Where one strut of an engine mount meets the gearbox, a joint piece must pass the strut's force into a steel plate 10 mm thick. From the point where the strut's axis is aimed, the plate's face stands 30 mm to the rear and reaches from 32 mm below to 84 mm above; its bolt heads, 16 mm across, sit 33 mm to one side, at 16 mm below and 68 mm above. The strut, a steel tube 38 × 2 mm, comes from the front at 35° below level and brings up to 20 kN either way; outdoor use, 48 pieces a year.

A tube welded straight to the plate at 35° would press on a small oval in its middle. I spread the force with a wedge-shaped casting, 108 mm tall at the plate and 42 mm wide. At that width it clears the bolt heads by 4 mm.

Cast steel welds to both neighbours. Investment casting forms the slanted, hollow stub without a separate core and needs no draft on the flat sides.

The stub is 60 mm long, which takes the weld away from the corner where wedge and stub meet. Its end is 40 mm across, with a socket 34 mm wide and 14 mm deep, the same bore as the tube. So the butt weld joins walls of 3 and 2 mm, and neither burns away first. At 20 kN the thinnest ring of the socket's wall carries 20,000 / 315 = 63 MPa. A 6 mm radius blends it into the wedge.

The part in CadQuery (millimetres):

```python
"""Upper node."""

from math import atan2, degrees
import cadquery as cq

X_GEARBOX = 1742
COVER = 12
MOUNT_PAD = 10
STRUT_D = 38
STRUT_WALL = 2
POST_X = 1248
HEAD_NODE = (POST_X, -273)
UPPER_NODE = (1690, 38)
STUB_LENGTH = 60

PAD_FACE = X_GEARBOX - COVER - MOUNT_PAD

STUB_SOCKET, NODE_HALF = (STRUT_D - 2 * STRUT_WALL, 14), 21

face = PAD_FACE - UPPER_NODE[0]
node = (
    cq.Workplane("XZ")
    .polyline([(face, -26), (face, 82), (face - 10, 82), (-34, 14), (-22, -26)])
    .close()
    .extrude(NODE_HALF, both=True)
    .edges()
    .filter(lambda e: e.Center().x < face - 1)
    .fillet(5)
)

# The stub points at the head node. It is blended into the node's heart,
# and hollow at the end where a strut is butt-welded on.
angle = degrees(atan2(HEAD_NODE[0] - UPPER_NODE[0], HEAD_NODE[1] - UPPER_NODE[1]))
stub = cq.Workplane(
    obj=cq.Solid.makeCone(STRUT_D / 2 - 1, STRUT_D / 2 + 1, STUB_LENGTH)
).rotate((0, 0, 0), (0, 1, 0), angle)
socket = (
    cq.Workplane("XY")
    .cylinder(2 * STUB_SOCKET[1], STUB_SOCKET[0] / 2)
    .edges("%CIRCLE")
    .fillet(6)
    .translate((0, 0, STUB_LENGTH))
    .rotate((0, 0, 0), (0, 1, 0), angle)
)

node = (
    node.union(stub)
    .faces("%CONE")
    .edges("not (%CIRCLE or %LINE)")
    .fillet(6)
    .cut(socket)
)

result = node
```
